Design one pole's terminal for a water-cooled welding transformer. It takes current from a seat on the transformer up to a flexible shunt, and leads cooling water to a hose. Origin: on the seat's plane, z up.

- Seat: x = -28 to 28, y = 16 to 44. M8 threads at x = 21 and -21, y = 30; water with an O-ring at x = 0, y = 30.
- Shunt: lies on a face through x = -16, z = 93 that rises 10 degrees toward -x. One M12 bolt there, square to the face, with 20 mm of thread. The shunt is up to 44 mm long in x and mustn't turn on its bolt.
- Hose: M14 x 1.5 at z = 68, facing +y.
- Other pole: its foot begins at x = -48, its column at x = -69. Keep 15 mm clear.
- 11.4 kA at half duty; 3.8 litres of water a minute, 4 bar.
- 200 a year.

Water has to run inside the conductor, so the terminal is milled from one copper block in four set-ups, and its water way is made of straight drillings closed by screw plugs.

The column is 22 x 46 mm. Its thickness leaves 4 mm of copper on each side of the M14 port, and it carries 11.4 kA at about 12 A/mm². The foot widens to 64 mm for the two M8 screws.

The shunt's face hangs out over the column's -x side on a head that ends 49 mm from the origin, 20 mm short of the other pole's column. The head there is only 8 mm thick, too thin for the M12 thread. A rib 24 mm wide runs down from it to the column, with at least 5 mm of copper round the thread and 8 mm below the drill's point. Lips 1.5 mm high at both ends of the face stop the shunt from turning.

Water rises at y = 30, crosses to the column at z = 15, and climbs to the port.

The model, in OpenSCAD:

```openscad
// Short terminal.

$fn = 96;
eps = 0.01;

M8_CLEAR = 9;
WATER_D = 8;
TERMINAL_W = 46;
COLUMN_T = 22;
COLUMN_FILLET = 6.5;  // also in the throats under the head
FOOT_L = 64;
FOOT_H = 22;
FOOT_FAR = 42;
FOOT_KNEE = 3;
FOOT_SCREW_X = 21;
FOOT_SCREW_Y = 30;
LOW_WAY_Z = 15;
HIGH_WAY_Z = 68;
SMALL_PLUG = 10;
SMALL_PITCH = 1;
SMALL_TAP = 10;
LARGE_PLUG = 14;
LARGE_PITCH = 1.5;
LARGE_TAP = 13;
BOLT_THREAD = 12;
BOLT_PITCH = 1.75;
BOLT_TAP = 20;
LIP_H = 1.5;
SHORT_BOLT = [-16, 93];
SHORT_TILT = 10;
SHORT_BACK = 32;
SHORT_FRONT = 19;
SHORT_TIP = 8;
SHORT_LIP = 7;
// round the short terminal's thread
RIB_W = 24;
RIB_REACH = 11;
RIB_DEEP = 28;
RIB_FOOT = 48;

SHORT_FACE = [SHORT_LIP - SHORT_BACK, SHORT_FRONT];
near = -TERMINAL_W / 2;

function drill_depth(tap_depth, pitch) = tap_depth + 2 * pitch;

function tap_drill(d, pitch) = round(10 * (d - pitch + (d < 12 ? 0.01 : -0.01))) / 10;

// A point of the terminal's side view, measured from its bolt along and above the slanted contact face.
function on_face(along, above = 0) = SHORT_BOLT + [
    along * cos(SHORT_TILT) + above * sin(SHORT_TILT),
    -along * sin(SHORT_TILT) + above * cos(SHORT_TILT)
];

// Where the line through a and b crosses x.
function meets(a, b, x) = [x, a[1] + (b[1] - a[1]) * (x - a[0]) / (b[0] - a[0])];

// A drilled hole with its 140 degree point, down from z = 0.
module drilled(d, depth) {
    rotate_extrude()
        polygon([[0, eps], [d / 2, eps], [d / 2, -depth], [0, -depth - d / 2 * tan(20)]]);
}

// A blind tapped hole down from z = 0, with the tap drill's hole below it.
module tapped(d, depth, pitch) {
    core = tap_drill(d, pitch) / 2;
    deep = drill_depth(depth, pitch);
    rotate_extrude()
        polygon([
            [0, eps], [d / 2, eps], [d / 2, -depth],
            [core, -depth], [core, -deep], [0, -deep - core * tan(20)]
        ]);
}

// Foot and column under a head whose corners run anticlockwise; every inner corner is filleted.
module side_view(head) {
    f = FOOT_L / 2;
    c = COLUMN_T / 2;
    offset(r = -COLUMN_FILLET) offset(delta = COLUMN_FILLET)
        polygon(concat(
            [[-f, 0], [f, 0], [f, FOOT_H], [c, FOOT_H]],
            head,
            [[-c, FOOT_H], [-f, FOOT_H]]
        ));
}

module short_view(rib = false) {
    tip = on_face(-SHORT_BACK, LIP_H);
    chin = on_face(-SHORT_BACK, -SHORT_TIP);
    head = [meets(tip, on_face(0, LIP_H), COLUMN_T / 2), tip, chin];
    under = rib
        ? [on_face(-RIB_REACH, -SHORT_TIP), on_face(-RIB_REACH, -RIB_DEEP), [-COLUMN_T / 2, RIB_FOOT]]
        : [meets(chin, on_face(0, -SHORT_TIP), -COLUMN_T / 2)];
    side_view(concat(head, under));
}

// What the foot's slanted sides leave off beside the column.
module foot_corners() {
    f = FOOT_L / 2;
    c = COLUMN_T / 2;
    for (side = [-1, 1])
        translate([0, 0, -eps])
            linear_extrude(FOOT_H + COLUMN_FILLET + 2 * eps)
                polygon([
                    [side * c, near], [side * c, near - eps],
                    [side * (f + eps), near - eps], [side * (f + eps), FOOT_KNEE],
                    [side * f, FOOT_KNEE]
                ]);
}

module contact_face() {
    translate([SHORT_BOLT[0], 0, SHORT_BOLT[1]])
        rotate([0, SHORT_TILT, 0])
            children();
}

difference() {
    union() {
        rotate([90, 0, 0])
            linear_extrude(TERMINAL_W, center = true)
                short_view();
        rotate([90, 0, 0])
            linear_extrude(RIB_W, center = true)
                short_view(rib = true);
        translate([-FOOT_L / 2, 0, 0])
            cube([FOOT_L, FOOT_FAR, FOOT_H]);
    }

    foot_corners();

    contact_face() {
        translate([SHORT_FACE[0], near - eps, 0])
            cube([SHORT_FACE[1] - SHORT_FACE[0], TERMINAL_W + 2 * eps, 2 * LIP_H]);
        tapped(BOLT_THREAD, BOLT_TAP, BOLT_PITCH);
    }

    for (x = [-FOOT_SCREW_X, FOOT_SCREW_X])
        translate([x, FOOT_SCREW_Y, -eps])
            cylinder(d = M8_CLEAR, h = FOOT_H + 2 * eps);

    // The water comes up between the screws, crosses to the column and rises to the hose port behind the large plug
    translate([0, FOOT_SCREW_Y, 0])
        rotate([180, 0, 0])
            drilled(WATER_D - 1, LOW_WAY_Z);
    translate([0, near, LOW_WAY_Z])
        rotate([90, 0, 0]) {
            drilled(WATER_D, FOOT_SCREW_Y - near + WATER_D / 2);
            tapped(SMALL_PLUG, SMALL_TAP, SMALL_PITCH);
        }
    rotate([180, 0, 0]) {
        drilled(WATER_D - 1, HIGH_WAY_Z);
        tapped(SMALL_PLUG, SMALL_TAP, SMALL_PITCH);
    }
    translate([0, 0, HIGH_WAY_Z])
        rotate([90, 0, 0])
            cylinder(d = WATER_D, h = TERMINAL_W + 2 * eps, center = true);
    for (side = [-1, 1])
        translate([0, side * near, HIGH_WAY_Z])
            rotate([side * 90, 0, 0])
                tapped(LARGE_PLUG, LARGE_TAP, LARGE_PITCH);
}
```
